Four posts carry the upper torso of a small walking robot above its bottom tray. Design the post; we need 16 a year.

It stands on the tray's floor, and the next tray's underside is 47.5 mm higher. M3 screws come through both sheets, from below and from above, and reach up to 6 mm past the sheet.

The front pair has the least room. Measured from the post's axis, the chest panel's bend begins 4 mm ahead, and the edge of a hip drive's seat lies 4 mm behind.

A landing on one toe puts up to 150 N of push on the worst post and 80 N of pull on the opposite one. The robot is taken apart for repair, so the threads are used often.

The 8 mm between the bend and the drive's seat settles the diameter. A 7 mm post leaves 0.5 mm on either side, and it is a stock size of bright bar, so the outside needs no turning.

The material is 6061-T6. At the threads the section is still 31 mm², so 150 N gives only about 5 MPa. Strength does not call for steel.

The bar is faced to 47.5 mm, chamfered 0.3 mm and tapped M3 at each end. The threads are 8 mm deep: the screws reach 6 mm, which leaves 2 mm before they bottom. Six millimetres is twice the screw's diameter, which suits aluminium threads that are used often. Between the two threads the bar stays solid.

The model, in CadQuery:

```python
"""Hip pillar."""

import cadquery as cq

SHEET = 2.5
LEAD_IN = 0.3
HIP_TIER = 50
PILLAR_H = HIP_TIER - SHEET
PILLAR_TAPPED = 8
COLUMN_D = 7

pillar = (
    cq.Workplane("XY")
    .circle(COLUMN_D / 2)
    .extrude(PILLAR_H)
    .edges("%CIRCLE")
    .chamfer(LEAD_IN)
    .faces("<Z")
    .workplane()
    .hole(3, PILLAR_TAPPED)  # tapped M3
    .faces(">Z")
    .workplane()
    .hole(3, PILLAR_TAPPED)  # tapped M3
)

result = pillar
```
